A robot's forearm is rolled by a reducer whose hollow input sleeve, 50.02 mm outside and 40 mm inside, needs a gear on its end. Taking the sleeve's 60 mm shoulder as zero, the bare seat is 15 mm long with a 5 × 5 × 12 mm key, the driving pinion (36 teeth, module 1.5, axis 93 mm away) covers the same 15 mm, and another wheel turns independently from 17 mm on, all inside a 142 mm bore filled with grease. Torque on the gear peaks at 21 N m and speed at 1,230 rpm, in both directions; the yearly need is 600.

The centre distance gives 88 teeth: (36 + 88)/2 × 1.5 = 93 mm. The tips reach 135 mm, which leaves 3.5 mm to the bore.

The tooth force is only 21/0.066 = 320 N, so a 15 mm face is ample. It fills the seat and matches the pinion, and stops 2 mm short of the neighbouring wheel. The gear is a plain disc without hub or recess: there is no length for a hub, and the disc is quick to turn and hob.

The teeth are hobbed in 16MnCr5 and carburised for wear. The bore is ground to 49.98 mm, a press fit of 0.04 mm on the sleeve, and the gear is pressed on until it meets the shoulder. That fit holds it straight and in place, so it needs no nut. A broached keyway carries the torque whatever the fit does.

CAD program (CadQuery, mm):

```python
"""Roll wheel. The sleeve's shoulder is at z = 123, and the gear reaches from there down to z = 108: the brief's distances run toward -z."""

import math
import cadquery as cq


def polar(r, angle):
    return r * math.cos(math.radians(angle)), r * math.sin(math.radians(angle))


LEAD = 0.5  # lead-in chamfer
GRIP = 0.02  # the bore is so much under 50 mm, and the sleeve as much over
KEYS = {4: (4, 2.5, 0.2), 5: (5, 3, 0.3), 6: (6, 3.5, 0.3), 10: (8, 5, 0.5)}  # DIN 6885, by width: height, depth in the shaft, chamfer
BACKLASH = 0.1
WRIST_MOTOR = dict(collar=21)
MOTOR_SEAT = 70
SPUR = dict(module=1.5, wheel=88, width=15, length=32)


def keyway_top(d, width):
    return d / 2 - KEYS[width][1] + KEYS[width][0] + 0.3


def keyway(d, width, low, high):
    return cq.Workplane("XY", origin=(0, 0, low)).box(
        keyway_top(d, width), width, high - low, centered=(False, True, False)
    )


def half_tooth(module, teeth, r):
    """Half the angle that an involute tooth of 20 degrees takes up at a radius."""
    pitch, pressure = module * teeth / 2, math.radians(20)
    roll = math.acos(min(pitch * math.cos(pressure) / r, 1))
    return math.degrees((math.pi * module / 2 - BACKLASH) / (2 * pitch) + math.tan(pressure) - pressure - math.tan(roll) + roll)


def tip_d(module, teeth):
    return module * (teeth + 2)


def tooth_gaps(module, teeth, low, high):
    """The gaps of a spur gear; a tooth is left on +x."""
    root, tip = module * (teeth / 2 - 1.25), module * (teeth / 2 + 1.1)
    radii = (root, (2 * root + tip) / 3, tip)
    left = [polar(r, half_tooth(module, teeth, r)) for r in radii]
    right = [polar(r, 360 / teeth - half_tooth(module, teeth, r)) for r in radii]
    gap = (
        cq.Workplane("XY", origin=(0, 0, low))
        .moveTo(*left[0])
        .threePointArc(left[1], left[2])
        .lineTo(*right[2])
        .threePointArc(right[1], right[0])
        .close()
        .extrude(high - low)
        .val()
    )
    return cq.Workplane("XY").polarArray(0, 0, 360, teeth).eachpoint(lambda place: gap.moved(place))


SPUR_START = MOTOR_SEAT + WRIST_MOTOR["collar"]
SPUR_END = SPUR_START + SPUR["length"]
SPUR_LOW = SPUR_END - SPUR["width"]
J4_SLEEVE = (40, 50)
SLEEVE_KEY = (5, 12)

gear = (
    cq.Workplane("XY", origin=(0, 0, SPUR_LOW))
    .circle(tip_d(SPUR["module"], SPUR["wheel"]) / 2)
    .circle((J4_SLEEVE[1] - GRIP) / 2)
    .extrude(SPUR["width"])
    .edges("%CIRCLE")
    .chamfer(LEAD)
    .cut(keyway(J4_SLEEVE[1], SLEEVE_KEY[0], SPUR_LOW, SPUR_END))
    .cut(tooth_gaps(SPUR["module"], SPUR["wheel"], SPUR_LOW, SPUR_END))
)

result = gear
```
